- Floor of a removable peristaltic pump head. It joins the front and back walls and supports two sprung tube retainers.
- Datum: rotor axis; x right, y up.
- Walls: inner faces 31 mm apart, 108 mm wide, bottom edge at y -44 with 18 mm corners. Each has 6.1 mm sockets, 3.5 deep, at (±26.5, -35.5), with a 3.4 mm screw hole behind.
- Two M5 screws through walls and base, at (±38, -28.5), clamp the head on at an estimated 1 N m.
- Retainers: from 43.5 to 54 mm each side of the axis. They slide upright, need guiding on their inner faces, and come down to y -25.
- Their springs: 5.1 mm inside, centred at x ±48.75, seated at y -25, up to 15 N each.
- Rotor sweeps a 36 mm radius.
- Washed and wiped with 70% ethanol; must drain.
- 2,000 a year; moulds may have two side slides at most.

The base spaces the walls, so it must not shorten when the head is clamped. I mould it in PPS with 40% glass, which is stiff and withstands ethanol. The mould parts midway between the walls.

Each M5 screw runs in a tube that reaches from wall to wall. At 1 N m it pulls about 1 / (0.2 x 0.005) = 1,000 N. The tube's end has 55 mm², so it sees at most 18 MPa.

Four 6 mm tenons locate the walls, each bored for a 2.9 mm tapping screw. Their bosses clear the rotor by 4.3 mm.

On each side a shelf at y -25 carries the spring on a 4 mm peg and stops the retainer. A 2.5 mm fence, 19 mm high, guides the retainer with at least 0.2 mm of play.

Ribs under the bosses split the floor into three troughs, each with a weep at both ends. A drain window under each shelf takes one of the two slides.

CAD program (build123d, mm):

```python
"""Head base. The floor between the walls: it carries their screws and the retainers' springs."""

from build123d import *

HEAD_HALF, HEAD_TOP, HEAD_BOTTOM, HEAD_R, SHOULDER_Y, CROWN = 54, 62.5, -44, 18, 26.5, (34.5, 54)
ROOM = 31
WALL = 2.5
PLAY = 0.2
FINE, DRAFT, STEEP = 0.6, 1, 3  # drafts: ribs and guides, walls, shut-offs
BOLTS = [(-38, -28.5), (38, -28.5)]
PEGS = [(-26.5, -35.5), (26.5, -35.5)]
TENON = (6, 3)
SHELF_Y, FENCE_X, FENCE_Y, DRAIN, WEEP, WEEP_PITCH = -25, 43.3, -6, (9, -33, -28.5), (6, 3), 33
RETAINER_W = HEAD_HALF - FENCE_X - PLAY
RETAINER_X = HEAD_HALF - RETAINER_W / 2
SPRING_PEG = (4, 3)
UP = (Align.CENTER, Align.CENTER, Align.MIN)
CUT = Mode.SUBTRACT


def drafted(sketch, start, end, angle=DRAFT):
    """The sketch's faces, standing at z = start and narrowing toward z = end."""
    foot = Plane((0, 0, start), z_dir=(0, 0, end - start))
    prisms = [Solid.extrude(Pos(0, 0, start) * face, (0, 0, end - start)) for face in sketch.faces()]
    return [prism.draft(prism.faces().filter_by(Plane.XY, reverse=True), foot, angle) for prism in prisms]


def head_outline(inset=0):
    with BuildSketch() as outline:
        with BuildLine():
            left = (-CROWN[0], CROWN[1])
            Polyline(left, (-HEAD_HALF, SHOULDER_Y), (-HEAD_HALF, HEAD_BOTTOM), (HEAD_HALF, HEAD_BOTTOM), (HEAD_HALF, SHOULDER_Y), CROWN)
            ThreePointArc(CROWN, (0, HEAD_TOP), left)
        make_face()
        fillet(outline.vertices().group_by(Axis.Y)[0], HEAD_R)
        if inset:
            offset(amount=-inset)
    return outline.sketch


def drains():
    with BuildPart() as drain:
        with BuildSketch(Plane.YZ.offset(HEAD_HALF + 1)):
            with Locations(((DRAIN[1] + DRAIN[2]) / 2, 0)):
                Rectangle(DRAIN[2] - DRAIN[1], DRAIN[0])
        extrude(amount=-6, taper=STEEP)
        mirror(about=Plane.YZ)
    return drain.part


with BuildSketch() as trough:
    add(head_outline())
    add(head_outline(WALL), mode=CUT)
    with Locations((0, SHELF_Y - 1)):
        Rectangle(4 * HEAD_HALF, 2 * HEAD_TOP, align=(Align.CENTER, Align.MIN), mode=CUT)
with BuildSketch() as shelf, Locations((FENCE_X - WALL, SHELF_Y - WALL)):  # the fence guides the retainer
    Rectangle(HEAD_HALF - FENCE_X + WALL, WALL, align=Align.MIN)
    Rectangle(WALL, FENCE_Y - SHELF_Y + WALL, align=Align.MIN)
with BuildSketch() as bosses:
    with BuildLine():
        Polyline((PEGS[1][0], HEAD_BOTTOM + 1), PEGS[1], BOLTS[1])
    trace(line_width=WALL)
    with Locations(BOLTS[1]):
        Circle(2.75 + WALL)
    with Locations(PEGS[1]):
        Circle(TENON[0] / 2 + 1)
with BuildPart() as base:
    add(drafted(shelf.sketch, 0, ROOM / 2, FINE) + drafted(bosses.sketch, 0, ROOM / 2, FINE))
    with Locations(BOLTS[1]):
        Cone(2.75, 2.9, ROOM / 2, align=UP, mode=CUT)
    with Locations((*PEGS[1], ROOM / 2)):
        Cone(TENON[0] / 2, TENON[0] / 2 - 0.05, TENON[1], align=UP)
    chamfer(base.edges().sort_by(Axis.Z)[-1], 0.5)
    with Locations(PEGS[1]):
        Cone(1.15, 1.32, ROOM / 2 + TENON[1], align=UP, mode=CUT)  # pilot for a 2.9 tapping screw
    mirror(about=Plane.YZ)
    add(drafted(trough.sketch, 0, ROOM / 2, FINE))
    with BuildSketch(Plane.XY.offset(ROOM / 2)), Locations((0, HEAD_BOTTOM)), GridLocations(WEEP_PITCH, 0, 3, 1):  # the middle and both corners drain here
        Rectangle(WEEP[0], 4 * WALL)
    extrude(amount=-WEEP[1], taper=STEEP, mode=CUT)
    mirror(about=Plane.XY)
    with Locations(*[Location((x, SHELF_Y - 1, 0), (-90, 0, 0)) for x in (-RETAINER_X, RETAINER_X)]):
        Cylinder(SPRING_PEG[0] / 2, SPRING_PEG[1] + 1, align=UP)
    add(drains(), mode=CUT)

result = base.part
```
